A driverless pallet truck needs a holder for its rear floor-tape sensor, under a cross beam of 60 mm square steel tube whose underside is 188 mm above the floor; 200 are needed a year, for dry indoor use. Measured from the floor and the truck's centre line, the sensor is a 110 g bar, 150 mm long, 18 high and 15 deep, centred 39 mm up, with M5 screws 65 mm to each side and a cable that leaves its back 41 mm up on the centre line, through an outlet 9.5 mm across that stands 6 mm out. Its back must stand 15 mm ahead of the beam's rear face, its cable has to be tied on the way up to the beam, and nothing may hang lower than 25 mm.

The sensor weighs next to nothing, so one flat plate welded under the beam will do. It is laser-cut from 5 mm S355, which gives the M5 screws a full diameter of thread without nuts.

The plate reaches down to 30 mm, level with the sensor's lower edge, so the whole back of the sensor is covered and the floor stays clear. It is 150 mm wide there, as long as the sensor, and narrows to 90 mm at the beam. With the back 15 mm ahead of the beam's rear face, the 15 mm deep sensor ends flush with the beam.

A 10 mm hole lets the cable through to the front. Two more M5 threads on the centre line, 85 and 150 mm up, take cable ties that lead it to the beam.

The model, in build123d:

```python
"""Guide plate. Hangs under the cross beam, and carries the rear tape sensor on z = 0.

Drawn lying down: y is the height above the floor, x = 0 the truck's centre line, and z looks to the rear."""

from build123d import *

def mirrored(half):
    """An outline or a set of places, with its mirror image across x = 0."""
    return [*half, *[(-p[0], *p[1:]) for p in reversed(half)]]


SIDES = (-1, 1)
SKIRT_T = 5
SKIRT_LOW = 30
GUIDE_X, GUIDE_LONG, READER_X, READER_LONG, SENSOR_Z, LEAD_HOLE = 0, 150, -132, 84, 39, 10
GUIDE_NECK = 90
BEAM = 60
BEAM_TOP = 248
GUIDE_STRAPS = [(0, 85), (0, 150)]


def rounded(corners):
    """A polygon from (x, y) or (x, y, radius)."""
    with BuildSketch(mode=Mode.PRIVATE) as outline:
        Polygon(*[c[:2] for c in corners], align=None)
        for c in corners:
            if len(c) == 3:
                fillet(outline.vertices().sort_by_distance((*c[:2], 0))[0], c[2])
    return outline.sketch if outline.face().normal_at().Z > 0 else Sketch([-outline.face()])


def holes(d, *places):
    with BuildSketch(mode=Mode.PRIVATE) as sketch:
        with Locations(*places):
            Circle(d / 2)
    return sketch.sketch


SENSOR_SCREWS = [(x + s * (long / 2 - 10), SENSOR_Z) for x, long in ((GUIDE_X, GUIDE_LONG), (READER_X, READER_LONG)) for s in SIDES]
GUIDE_SCREWS = [(x, z) for x, z in SENSOR_SCREWS if abs(x - GUIDE_X) < GUIDE_LONG / 2]

with BuildPart() as plate:
    with BuildSketch():
        add(rounded(mirrored([(GUIDE_LONG / 2, SKIRT_LOW, 3), (GUIDE_LONG / 2, SKIRT_LOW + 25, 20), (GUIDE_NECK / 2, BEAM_TOP - BEAM)])))
        add([holes(5, *GUIDE_SCREWS, *GUIDE_STRAPS), holes(LEAD_HOLE, (GUIDE_X, SENSOR_Z + 2))], mode=Mode.SUBTRACT)
    extrude(amount=-SKIRT_T)

result = plate.part
```
